- Turns the cross shaft of a submarine's bow planes from a vertical pushrod, and stops the planes if the servo overruns.
- Motion: ±25° in use; it must be stopped at 27°.
- Torque: up to 4.4 N m, with the servo stalled.
- Shaft: 7.96 mm, with a flat 0.8 deep that faces up at neutral. All positions are from its axis; x runs outboard from the hull's middle.
- The shaft's gland ends at x 72. Leave 0.6 mm to it, since cold and depth push the gland inward.
- The pushrod's centreline is at x 59.3, 25 mm forward of the shaft. Its swivel has a 4.95 mm shank that turns in this part.
- A fixed plate lies overhead from x 76 outward, its underside level with the shaft's axis.
- Dry inside the hull; two a year.

Shaft, swivel and stops all meet here, so one flat plate with four reamed holes does the work. I mill it from 8 mm brass, which is a good bearing for the stainless swivel and doesn't rust.

The bore is 8 mm and the swivel's eye 5 mm, at a radius of 25. An M4 set screw comes down through the hub onto the shaft's flat. The plate fills x 63.4 to 71.4, which leaves the 0.6 mm.

For the stops I use the plate overhead. Two holes for 5 mm pins lie at the same radius, 32.7° below the level line on either side. A pin's top then meets the plate after 32.7 − 5.7 = 27°. At stall it presses with 4,400/25 = 176 N. Pins 20 mm long reach about 7 mm under the plate.

The outline wraps the holes with 5 mm radii and leaves 6 mm of metal over the bore for the set screw.

The part in FreeCAD (millimetres):

```python
"""Crank. The origin is on the shaft's axis, in the plate's inboard face (the brief's x 63.4).

Here X points forward, Y down and Z outboard; UP, AFT, PORT and the like only name the program's axes.
"""

import math
import FreeCAD as App
import Part
from FreeCAD import Vector

UP, DOWN, AFT, PORT = Vector(0, 0, 1), Vector(0, 0, -1), Vector(0, 1, 0), Vector(1, 0, 0)
PLANE_RANGE = 25
CRANK_R, CRANK_T, CRANK_HUB, CRANK_TIP, CRANK_EYE = 25, 8, 20, 10, 5
STOP_OVER = 2
STOP_PIN_D = 5


def hole(at, along, d, depth, above=1):
    """A hole drilled from a point."""
    return Part.makeCylinder(d / 2, above + depth, at - along * above, along)


def polar(r, angle, z=0):
    return Vector(r * math.cos(math.radians(angle)), r * math.sin(math.radians(angle)), z)


STOP_PIN_ANGLE = PLANE_RANGE + STOP_OVER + math.degrees(math.asin(STOP_PIN_D / 2 / CRANK_R))
STOP_PIN_SPOTS = [polar(CRANK_R, a) for a in (STOP_PIN_ANGLE, 180 - STOP_PIN_ANGLE)]  # the pins reach under the fixed plate overhead, and meet it
CRANK_HOLES = [hole(p + UP * CRANK_T, DOWN, d, CRANK_T + 1) for p, d in ((Vector(), 8), (PORT * CRANK_R, CRANK_EYE), *[(p, STOP_PIN_D) for p in STOP_PIN_SPOTS])]
CRANK_THREAD = hole(Vector(0, -CRANK_HUB / 2, CRANK_T / 2), AFT, 4, CRANK_HUB / 2 - 1)

crown = (CRANK_HUB - CRANK_TIP) / 2
points = [Vector(-crown, -crown, 0), Vector(crown, -crown, 0), Vector(CRANK_R, 0, 0), *STOP_PIN_SPOTS]
outline = Part.Face(Part.makePolygon(points + points[:1]))
part = outline.makeOffset2D(CRANK_TIP / 2).extrude(UP * CRANK_T)
for tool in CRANK_HOLES + [CRANK_THREAD]:
    part = part.cut(tool)

result = part.removeSplitter()
Part.show(result)
```
